- Carries two position switches beside a moving block, and their leads.
- Datum: the rail's back, midway along it, level with the switches; x along the travel, y away from the block, z up.
- Two fixed plates, 15 mm thick and centred at x ±95, touch the back. Each has an M3 hole at z 10, for a pan-head screw with a 7 mm washer.
- The block passes 1 mm behind the back, as far as x 85. Its magnet runs at y −6, z 0.
- Round switches, 4 mm in diameter with a 2.8 mm wide rib, sense at about x −72 and −22. Each must be movable along x and is jammed by its own M2 screw, reached from +y.
- One lead runs inside the rail to its +x end. A cable tie, 3.5 × 1 mm, goes round the rail at x 80.5.
- Indoor use; 1,000 a year.

The switches need the same slot wherever they are set, so the rail is a length of 6063-T6 extrusion, sawn to 205 mm to reach the plates' outer faces and clear anodised.

The section is an L. Its foot, 7 x 8 mm, holds a round slot of 4.3 mm. The slot's mouth is 3.1 mm: the switch's rib and screw show through it, but the 4 mm switch cannot fall out. Switches slide in from the ends. Only 2.15 mm of aluminium lies behind the slot, which keeps them near the magnet.

Above the foot a 3 mm web rises to z 14 and gives the washers a flat seat. Its two holes are 3.4 mm, 190 mm apart.

The tie would rub on the passing block if it lay on the back. A seat 4 mm wide and 0.8 mm deep sinks it, so only 0.2 mm stands out into the 1 mm gap.

The part in FreeCAD (millimetres):

```python
"""Switch rail."""

import math

import FreeCAD as App
import Part
from FreeCAD import Vector

STROKE = 50
END_GAP = 2.5  # left between block and plate at either end of the stroke
BODY_L = 120
PLATE_T = 15
RAIL_SCREW_DROP = 1
RAIL_H, RAIL_W, RAIL_WEB, RAIL_FOOT, RAIL_CORNER = 18, 7, 3, 8, 0.5
RAIL_HOLE_D = 3.4
SLOT_DROP = 11  # like RAIL_SCREW_DROP, measured down from the block's mid-height
SLOT_AT, SLOT_D, SLOT_MOUTH = 4.3, 4.3, 3.1  # C-slot for 4 mm round switches
TIE_X = 80.5
TIE_SEAT_W, TIE_SEAT_DEPTH = 4, 0.8  # across the rail's back: keeps the tie clear of the passing body
SPAN = BODY_L + STROKE + 2 * END_GAP
OVERALL_L = SPAN + 2 * PLATE_T
RAIL_HOLE_PITCH = SPAN + PLATE_T
RAIL_HOLE_Z = SLOT_DROP - RAIL_SCREW_DROP
SIDES = (-1, 1)


def rail_profile():
    """Origin on the rail's back, level with the slot."""
    x, bottom, step = -OVERALL_L / 2, -RAIL_FOOT / 2, RAIL_FOOT / 2
    top = bottom + RAIL_H
    points = [
        Vector(x, 0, bottom),
        Vector(x, RAIL_W, bottom),
        Vector(x, RAIL_W, step),
        Vector(x, RAIL_WEB, step),
        Vector(x, RAIL_WEB, top),
        Vector(x, 0, top),
    ]
    return Part.Face(Part.makePolygon(points + points[:1]))


def slot_profile():
    """The round slot with its mouth, open past the rail's front."""
    x, r, h = -OVERALL_L / 2, SLOT_D / 2, SLOT_MOUTH / 2
    y = SLOT_AT + math.sqrt(r**2 - h**2)
    low, high = Vector(x, y, -h), Vector(x, y, h)
    arc = Part.Arc(high, Vector(x, SLOT_AT - r, 0), low).toShape()
    mouth = Part.makePolygon([low, Vector(x, SLOT_AT + RAIL_W, -h), Vector(x, SLOT_AT + RAIL_W, h), high])
    return Part.Face(Part.Wire([arc] + mouth.Edges))


length = Vector(OVERALL_L, 0, 0)
rail = rail_profile().extrude(length)
rail = rail.makeFillet(RAIL_CORNER, [e for e in rail.Edges if abs(e.Length - OVERALL_L) < 1e-6])
rail = rail.cut(slot_profile().extrude(length))

for e in SIDES:
    start = Vector(e * RAIL_HOLE_PITCH / 2, -1, RAIL_HOLE_Z)
    rail = rail.cut(Part.makeCylinder(RAIL_HOLE_D / 2, RAIL_WEB + 2, start, Vector(0, 1, 0)))

tie_seat = Part.makeBox(
    TIE_SEAT_W, 2 * TIE_SEAT_DEPTH, 2 * RAIL_H,
    Vector(TIE_X - TIE_SEAT_W / 2, -TIE_SEAT_DEPTH, -RAIL_H),
)
rail = rail.cut(tie_seat)

result = rail.removeSplitter()
Part.show(result)
```
